Closes a drone's slide-in battery pack for good. Datum: pack's nose x = 0, centreline y = 0, rim of the case z = 0; mm.

- Case: ABS, 24.0 wide outside with 1.0 walls. The opening to be covered ends at x 64.1. The nose's upright corners are chamfered 1.5.
- The pack slides under a roof at z 1.3.
- Cell: top at z −0.9, from x 21.8 to 63.8, 20 wide.
- Charger board: x 1.2 to 20.4, 21 wide, top at z −6.0, lying loose on ledges. It must not lift when plugs are pushed in.
- The case's walls are notched down from the rim for two sockets. One notch is 15.6 wide in the nose, socket top at z −3.5. The other is 8 wide in the −y side at x 15.5, socket top at z −3.55.
- Users must not be able to open it; it gets dropped.
- 200,000 a year.

Since the case is ABS and must never be opened, the lid is ABS too and is welded on by ultrasound. No screws or clips take up room beside the cell.

It is a flat moulding 1.0 mm thick, which with the weld's film of 0.06 mm leaves 0.24 mm under the roof. The edge across the nose is chamfered so that the pack enters easily. The cell keeps 0.96 mm above it for swelling.

Everything else hangs from the underside and draws straight down. Two ribs reach 5.95 mm down, which on the welded lid is 0.11 mm above the charger board, and hold it on its ledges. They lie just inside the case's walls and, with two short ribs near the far end, locate the lid for welding.

Two tongues, about 1.2 mm thick, fill the upper part of the socket notches. They reach 3.1 mm down, which on the welded lid is 0.4 to 0.5 mm above the sockets, so the lid doesn't rest on them.

The underside carries a bead that melts in welding. Flat on the flat rim the lid would weld weakly and unevenly, and a drop could open the pack. The bead is pointed, 0.3 mm high and 0.35 mm wide at its foot, and runs 0.5 mm in from the edge along both sides and the nose, broken at the tongues. Its melt spreads across the 1.0 mm wall to a film about 0.06 mm thick. Before it melts, the short ribs already reach 0.3 mm into the case.

The model, in build123d:

```python
"""Battery lid, drawn in its place in the drone: the pack's nose is at x -21.0, the case's rim at z 25.8."""

import math
from build123d import *

THIN = 1.0  # the case's walls and the lid
DRAFT = 1.0
RIB_DRAFT = 0.6
CASE_X, CASE_W, CASE_Z = (-21.0, 43.1), 24.0, (16.4, 26.8)
CASE_CORNER, CASE_EDGE = 1.5, 0.6  # chamfers on the pack's nose
PITCH, CONTACTS = 2.54, 6  # standard pin header
CHARGER_X, CHARGER_W, CHARGER_Z, CHARGER_T = (-19.8, -0.6), 21.0, 19.0, 0.8
USB_X = -5.5
BEAD_IN, BEAD_W, BEAD_H, BEAD_LEAN = 0.5, 0.35, 0.3, 28  # middle line from the edge, foot, height, degrees of each flank
SIDES = (-1, 1)
CUT, KEEP = Mode.SUBTRACT, Mode.INTERSECT
SIDE_VIEW = Plane((0, 0, 0), (1, 0, 0), (0, -1, 0))  # sketches in x and z


def slope(degrees):
    return math.tan(math.radians(degrees))


def rect(x0, x1, y0, y1, r=0):
    return [(x0, y0, r), (x1, y0, r), (x1, y1, r), (x0, y1, r)]


def flip(corners, side):
    return [(c[0], side * c[1], *c[2:]) for c in corners]


def both(half):
    """A half outline and its mirror image across the first axis."""
    return half + [c for c in flip(half, -1)[::-1] if c[1]]


def outline(corners, inset=0.0):
    """Sketch through corners (x, y, radius), moved inward by inset."""
    points = [Vector(*c[:2]) for c in corners]
    radii = [c[2] if len(c) > 2 else 0 for c in corners]
    if sum(a.cross(b).Z for a, b in zip(points, points[1:] + points[:1])) < 0:
        points, radii = points[::-1], radii[::-1]
    moved = []
    for before, point, after, r in zip(points[-1:] + points[:-1], points, points[1:] + points[:1], radii):
        a, b = (point - before).normalized(), (after - point).normalized()
        inward = Vector(-a.Y - b.Y, a.X + b.X) / (1 + a.dot(b))
        moved.append((point + inward * inset, r and max(r - math.copysign(1, a.cross(b).Z) * inset, 0.2)))
    with BuildSketch() as shape:
        Polygon(*[(p.X, p.Y) for p, _ in moved], align=None)
        for point, r in moved:
            if r:
                fillet(shape.vertices().sort_by_distance(point)[0], r)
    return shape.face()


def stack(levels, on=Plane.XY, mode=Mode.ADD):
    """Straight loft through levels (height, corners, inset)."""
    loft([on.offset(z) * outline(corners, inset) for z, corners, inset in levels], ruled=True, mode=mode)


def pad(corners, root, tip, draft=DRAFT, inset=0.0, on=Plane.XY, mode=Mode.ADD):
    """A pad, rib or pocket: full size at its root or mouth, leaning in toward its tip."""
    if draft:
        stack([(root, corners, inset), (tip, corners, inset + abs(tip - root) * slope(draft))], on, mode)
    else:
        extrude(on.offset(root) * outline(corners, inset), tip - root, dir=on.z_dir, mode=mode)


def profile(corners, reach=40.0, inset=0.0, mode=KEEP):
    """An outline in x and z, run across the piece."""
    pad(corners, -reach, reach, 0, inset, SIDE_VIEW, mode)


def case_plan(end):
    return both([(CASE_X[0], CASE_W / 2 - CASE_CORNER), (CASE_X[0] + CASE_CORNER, CASE_W / 2), (end, CASE_W / 2)])


def nose_chamfer(z, way):
    """Breaks the edge across the pack's nose at height z; the pack lies toward way."""
    profile([(CASE_X[0] - 1, z - way), (CASE_X[0] + CASE_EDGE + 1, z - way), (CASE_X[0] - 1, z + way * (CASE_EDGE + 1))], mode=CUT)


rim, over_sockets = CASE_Z[1] - THIN, CHARGER_Z + CHARGER_T + 2.9
half = CONTACTS * PITCH / 2
with BuildPart() as bead:  # melts in welding
    plan = case_plan(CASE_X[1] + 1)
    pad(plan, rim, rim - BEAD_H, BEAD_LEAN, BEAD_IN - BEAD_W / 2)
    pad(plan, rim, rim - BEAD_H, -BEAD_LEAN, BEAD_IN + BEAD_W / 2, mode=CUT)
    # broken at the two tongues, and at the far end, where the case has no rim
    for gap in (rect(CASE_X[0] - 1, CASE_X[0] + 1.25, -half - 0.3, half + 0.3),
                rect(USB_X - 4.1, USB_X + 4.1, -CASE_W / 2 - 1, 1.25 - CASE_W / 2),
                rect(CASE_X[1] - 0.6, CASE_X[1] + 2, -CASE_W / 2 - 1, CASE_W / 2 + 1)):
        pad(gap, rim + 1, rim - 1, 0, mode=CUT)
with BuildPart() as lid:
    pad(case_plan(CASE_X[1] - 0.1), rim, CASE_Z[1])
    nose_chamfer(CASE_Z[1], -1)
    pad(rect(CASE_X[0] + 0.05, CASE_X[0] + 1.25, -half, half), rim, over_sockets)
    pad(rect(USB_X - 3.8, USB_X + 3.8, 0.05 - CASE_W / 2, 1.25 - CASE_W / 2), rim, over_sockets)
    for side in SIDES:  # hold the board down and locate the lid
        pad(flip(rect(CHARGER_X[0] + 1.2, CHARGER_X[0] + 4.7, CHARGER_W / 2 - 0.85, CASE_W / 2 - THIN - 0.1), side), rim, CHARGER_Z + CHARGER_T + 0.05, RIB_DRAFT)
        pad(flip(rect(36, 42, CASE_W / 2 - THIN - 1.2, CASE_W / 2 - THIN - 0.1), side), rim, rim - 0.6)
    add(bead.part)

result = lid.part
```
